The thumb's push and twist both travel down this rod in a pipette: it must take 100 N on its upper end, slide 19.4 mm, and turn the volume screw at any point of the stroke. Taking the plunger's upper stop as zero, the stop is the lower face of a screw with a 3.1 mm bore, 13 mm long; the rod's end lies 52.4 mm above, in a push button whose 3.05 mm hole has two flats 1.85 mm apart from 5.4 to 8.5 mm below that end, and sprung beads, 2.4 mm apart across the hole, 1.2 to 1.4 mm below it. Below zero the rod runs in a 4.3 mm bore, then a hexagonal hole 3.56 mm across flats from 50 to 52 mm, and at 52.6 mm carries a foot 4 mm thick with a 2.5 mm hole; pulling off the button lifts it against the stop with an estimated 30 N, it is steamed at 121 °C, and 10,000 are made a year.

Below the stop the rod has to turn the screw while it slides, so it is a hexagon, 3.5 mm across flats, left as the bar comes. Above, it is turned and ground to 3 mm to run in the stop's bore. The step between the two is the shoulder that meets the stop. It has about 3.1 mm² of contact, and 30 N / 3.1 mm² is 10 MPa.

Free-cutting stainless steel suits this long turned piece and bears the steam. Not quite 40 mm stands free above the stop. As a column fixed at one end, 3 mm of steel there buckles at π²EI / (2 × 39.4)², about 1,200 N, against 100 N.

Two flats 1.8 mm apart, 8.5 mm long, let the button turn the rod. A groove of 2.3 mm diameter takes the button's beads. Where it crosses the flats is the weakest section, 3.7 mm², at 27 MPa under 100 N. A 2.52 mm pin at the lower end is pressed into the foot.

The model, in CadQuery:

```python
"""Plunger rod. z runs down from its upper end; the stop, zero in the brief, is at z = 52.4.

SOCKET_FLOOR and the names in _TOP are measured down the pipette from the top of its handle.
"""

import math
import cadquery as cq

TIGHT_METAL = 0.02
SCREW_DOWN = 6.6
SCREW_HEAD = 12
SOCKET_FLOOR = 38.5
SCREW_TOP = SOCKET_FLOOR - SCREW_DOWN - SCREW_HEAD
TRIM_L = 13
TRIM_TOP = SCREW_TOP - 2.5
ROD_D = 3
ROD_AF = 3.5
ROD_TOP = -22
PIN_D = 2.5
FLATS_AF, FLATS_L, CATCH_GROOVE, CATCH_D = 1.8, 8.5, (0.9, 2.2), 2.3  # the button turns the rod by two flats, a groove keeps the button on
FOOT_TOP = 83
FOOT_L = 4


def solid(*corners):
    """Closes a run of corners on the axis."""
    return [(corners[0][0], 0), *corners, (corners[-1][0], 0)]


ROD_SHOULDER, ROD_FOOT = TRIM_TOP + TRIM_L - ROD_TOP, FOOT_TOP - ROD_TOP
ROD_OUTLINE = [(0, ROD_D - 0.6), (0.3, ROD_D), (ROD_SHOULDER, ROD_D), (ROD_SHOULDER, ROD_AF + 1), (ROD_FOOT, ROD_AF + 1),
               (ROD_FOOT, PIN_D + TIGHT_METAL), (ROD_FOOT + FOOT_L - 0.5, PIN_D + TIGHT_METAL), (ROD_FOOT + FOOT_L - 0.2, PIN_D - 0.3)]

turned = (
    cq.Workplane("XZ")
    .polyline([(d / 2, s) for s, d in solid(*ROD_OUTLINE)])
    .close()
    .revolve(360, (0, 0), (0, 1))
)
groove = (
    cq.Workplane("XY", origin=(0, 0, CATCH_GROOVE[0]))
    .circle(ROD_D)
    .circle(CATCH_D / 2)
    .extrude(CATCH_GROOVE[1] - CATCH_GROOVE[0])
)
flats = (
    cq.Workplane("XY")
    .pushPoints([(-(FLATS_AF + ROD_D) / 2, 0), ((FLATS_AF + ROD_D) / 2, 0)])
    .rect(ROD_D, 2 * ROD_D)
    .extrude(FLATS_L)
)

rod = (
    cq.Workplane("XY")
    .polygon(6, 2 * ROD_AF / math.sqrt(3))
    .extrude(ROD_FOOT + FOOT_L)
    .intersect(turned)
    .cut(groove)
    .cut(flats)
)

result = rod
```
